Top and bottom member of a framed blackboard, one design for both, since the board gets turned over. Quantity: 400 a year.

Datum is the middle of the board, which is 1,294 mm wide and 1,000 mm high. The upright stiles are 32 mm thick, with inner edges 602 mm out and a 6 mm bevel along those edges on both faces. Each stile end has an open slot, 12.5 mm wide and 35 mm deep from the end, through the stile's full width. A 7.9 mm peg goes through the joint, front to back, 22.5 mm from the board's side and 19 mm from its top or bottom.

The panel is 12 mm thick, with its edge 464 mm from the datum. It weighs 80 N, stands in the lower member and must stay free to move. A 2 mm steel strap wraps each corner, with 3 x 20 screws 62 and 88 mm from the corner.

The section is 45 x 32 mm pine, flush with the stiles. A groove 12.5 mm wide and 10 mm deep takes 9 mm of the panel and leaves 1 mm free, so the frame can shrink without squeezing it. Even counting only the 35 mm behind the groove, 80 N spread along the rail gives 12 N m and 1.8 MPa.

The tenons are 12.3 mm thick and 35 mm high, what remains behind the groove, so they fill the stile's slot. They stop 2 mm short of the board's side, and so can't push the steel strap off.

At both faces the shoulder reaches 6 mm further and is scribed over the stile's bevel. The bevels then meet in a clean corner, while the stile's can run its whole length. The inner edges carry the same 6 mm bevel. Peg holes are 8 mm; 2 mm pilots, 18 mm deep, wait for the strap's screws.

CAD program (CadQuery, mm):

```python
"""Frame rail. Its shoulders are scribed over the bevels of the stiles."""

import cadquery as cq

GLUE = 0.2  # a tenon is so much thinner than the stile's slot
SINK = 2  # a tenon stops so far short of the board's side
EASE = 1.5  # radius on the outer long edges
PEG = 8
BOARD_W = 1294
FRAME_W, BEVEL = 45, 6
FRAME_T = 32
GROOVE_W = 12.5
GROOVE_D = 10
CORNER_PEG = (22.5, 19)  # from the side and from the end of the stile
SIGHT_W = BOARD_W - 2 * FRAME_W
IRON_T = 2
IRON_SCREWS = (62, 88)  # from the corner of the frame
IRON_SCREW = (3, 20)
PILOT = {3: 2, 4: 2.8}


def moulding(length):
    """The frame's section along x: outer edge at y = 0, bevels and groove toward -y."""
    inner = cq.Workplane("XY", origin=(0, -FRAME_W, 0))
    bar = (
        inner.box(length, FRAME_W, FRAME_T, centered=(True, False, True))
        .edges("|X and >Y").fillet(EASE)
        .edges("|X and <Y").chamfer(BEVEL)
    )
    groove = cq.Workplane("XY", origin=(0, -FRAME_W, 0)).box(length, 2 * GROOVE_D, GROOVE_W)
    return bar.cut(groove)


shoulder, end, cheek, face = SIGHT_W / 2, BOARD_W / 2 - SINK, (GROOVE_W - GLUE) / 2, FRAME_T / 2
outline = (
    cq.Workplane("XZ")
    .polyline([
        (0, face), (shoulder + BEVEL, face), (shoulder, face - BEVEL), (shoulder, cheek), (end, cheek),
        (end, -cheek), (shoulder, -cheek), (shoulder, BEVEL - face), (shoulder + BEVEL, -face), (0, -face),
    ])
    .mirrorY()
    .extrude(FRAME_W)
)
pegs = (
    cq.Workplane("XY")
    .pushPoints([(s * (BOARD_W / 2 - CORNER_PEG[0]), -CORNER_PEG[1]) for s in (-1, 1)])
    .circle(PEG / 2)
    .extrude(face, both=True)
)
pilots = (
    cq.Workplane("XZ")
    .pushPoints([(s * (BOARD_W / 2 - x), 0) for s in (-1, 1) for x in IRON_SCREWS])
    .circle(PILOT[IRON_SCREW[0]] / 2)
    .extrude(IRON_SCREW[1] - IRON_T)
)

result = moulding(2 * end).intersect(outline).cut(pegs).cut(pilots)
```
